This plate carries the inner side of the right track on a panel-cleaning crawler. It lies on the hull wall, and the belt's edge runs 7 mm off that wall. Positions are (y forward, z above the glass), in mm from mid-machine.

- Drive housing, 50 across, at (246, 71), with four M5 on a 62 circle at 45°. It must be centred here.
- Three road-roller axles with 12.04 knurled spigots at y 0 and ±148, z 34.
- Two spacers, tapped M6, at (±152, 95), screwed from the hull side.
- M6 screws into the hull at (−200, 71) and (0, 83), from outside.
- Idler axle, 13.6 across, sliding from y −252 to −228 at z 71. An M4 screw from the rear pulls it, 4.5 off the wall.

The belt puts up to 164 N on the housing; the idler's pull goes through its screw to the hull. One road axle may take 270 N at a gap's edge, shared with an outer plate. Wet, outdoors; 200 a year.

Only 7 mm lies between wall and belt, so the plate is 6 mm 6061-T6, cut by laser and then bored. That leaves 1 mm of running room.

The housing's seat is bored to 50.06, which centres it with 0.06 of play. Road axles press into 12 mm holes, and the knurl keeps them from turning with their screws. The spacer screws are countersunk 13.5 wide, so the face on the hull stays flat.

The idler's slot is 14 wide and open to the rear. The draw screw runs in line with the plate, so a closed end would block it. Each prong of this fork is 16 deep at its root.

Two 134 × 44 windows take out about 0.18 kg and leave a 28 mm bridge for the middle hull screw. The plate reaches from 21 to 110 above the glass at the rollers and spacers, from 32 to 110 round the housing, and is slim at the tail.

CAD program (build123d, mm):

```python
"""Inner track plate. The right one, between hull and belt; its face z = 0 lies on the hull, and its tail is a fork for the idler's axle.

It is drawn flat: x is the brief's y (forward), y is the brief's z (above the glass), and z runs out from the hull.
"""

import math
from build123d import *

CLEAR = {3: 3.4, 4: 4.5, 5: 5.5, 6: 6.6, 8: 9}
LEAD_IN = 0.5
WHEEL_Y = 246
WHEEL_Z = 71
ROAD_Y = 148
ROAD_Z = 34
SPACER_Y = 152
SPACER_Z = 95
FRAME_SCREWS, SINK_D = [(-200, 71), (0, 83)], 13.5  # the inner plate is screwed to the hull from outside
INNER_T = 6
PLATE_LOW = 21
PLATE_HIGH = 110
PLATE_WAIST = 23
PLATE_BODY = 165
PLATE_NECK = 200
SPIGOT_D = 14
ROAD_SPIGOT_D = 12
SLACKEN = 18
FORK_Y = -264
GEARBOX_PCD = 62
HOUSING_D = 50
HOUSING_PLAY = 0.06
Z = Vector(0, 0, 1)
UP = (Align.CENTER, Align.CENTER, Align.MIN)
SIDES = (-1, 1)


def facing(point, way, across=None):
    """The place whose z axis runs from the point along the way."""
    return Plane(origin=Vector(point), x_dir=across, z_dir=way).location


def outline(corners):
    """A face through corners (x, y), or (x, y, radius) where they are rounded."""
    points, runs = [Vector(c[0], c[1]) for c in corners], []
    for k, corner in enumerate(corners):
        p, radius = points[k], corner[2] if len(corner) > 2 else 0
        back, on = (points[k - 1] - p).normalized(), (points[(k + 1) % len(points)] - p).normalized()
        half = math.radians(back.get_angle(on)) / 2
        reach = radius / math.tan(half)
        runs.append((p + back * reach, p + (back + on).normalized() * (radius / math.sin(half) - radius) if radius else None, p + on * reach))
    edges = []
    for k, (start, middle, end) in enumerate(runs):
        if (start - runs[k - 1][2]).length > 1e-6:
            edges.append(Edge.make_line(runs[k - 1][2], start))
        if middle is not None:
            edges.append(Edge.make_three_point_arc(start, middle, end))
    face = Face(Wire(edges))
    return face if face.normal_at().Z > 0 else -face


def holes(diameter, points, way, depth):
    """Plain holes from the points along the way."""
    with Locations(*[facing(p, way) for p in points]):
        Cylinder(diameter / 2, depth, align=UP, mode=Mode.SUBTRACT)


def on_circle(diameter, start=45, centre=(0, 0)):
    """Four places on a bolt circle."""
    return [(centre[0] + diameter / 2 * math.cos(a), centre[1] + diameter / 2 * math.sin(a)) for a in (math.radians(start + 90 * k) for k in range(4))]


GEARBOX_HOLES = on_circle(GEARBOX_PCD, centre=(WHEEL_Y, WHEEL_Z))
SPACERS = [(s * SPACER_Y, SPACER_Z) for s in SIDES]
ROAD_AXLES = [(k * ROAD_Y, ROAD_Z) for k in (-1, 0, 1)]


def lead_in(part, radius, *levels):
    """Chamfers the mouths of the holes of this radius at these heights."""
    chamfer(part.edges().filter_by(GeomType.CIRCLE).filter_by(lambda e: abs(e.radius - radius) < 0.01 and any(abs(e.center().Z - z) < 0.01 for z in levels)), LEAD_IN)


def plate_outline(front, rear):
    """A side plate: the given corners at the drive wheel, a deep middle for rollers and spacers, and a slim tail."""
    top, low = WHEEL_Z + PLATE_WAIST, WHEEL_Z - PLATE_WAIST
    return outline([*front, (-PLATE_BODY, PLATE_HIGH, 20), (-PLATE_NECK, top, 20), (rear, top, 22), (rear, low, 22), (-PLATE_NECK, low, 20), (-PLATE_BODY, PLATE_LOW, 15), (PLATE_BODY, PLATE_LOW, 15)])


reach, seat = PLATE_HIGH - WHEEL_Z, (HOUSING_D + HOUSING_PLAY) / 2
with BuildPart() as plate:
    with BuildSketch():
        add(plate_outline([(185, WHEEL_Z - reach, 15), (WHEEL_Y + reach, WHEEL_Z - reach, 30), (WHEEL_Y + reach, PLATE_HIGH, 30)], FORK_Y))
        with Locations(*[(s * 81, WHEEL_Z) for s in SIDES]):
            SlotOverall(134, 44, mode=Mode.SUBTRACT)
        with Locations((FORK_Y, WHEEL_Z)):
            SlotCenterToCenter(2 * (SLACKEN - WHEEL_Y - FORK_Y), SPIGOT_D, mode=Mode.SUBTRACT)
        with Locations((WHEEL_Y, WHEEL_Z)):
            Circle(seat, mode=Mode.SUBTRACT)
    extrude(amount=INNER_T)
    lead_in(plate, seat, INNER_T)
    holes(CLEAR[5], [(*p, 0) for p in GEARBOX_HOLES], Z, INNER_T)
    holes(CLEAR[6], [(*p, 0) for p in FRAME_SCREWS], Z, INNER_T)
    holes(ROAD_SPIGOT_D, [(*p, 0) for p in ROAD_AXLES], Z, INNER_T)
    with Locations(*[facing((*p, 0), -Z) for p in SPACERS]):
        CounterSinkHole(CLEAR[6] / 2, SINK_D / 2, counter_sink_angle=90)

result = plate.part
```
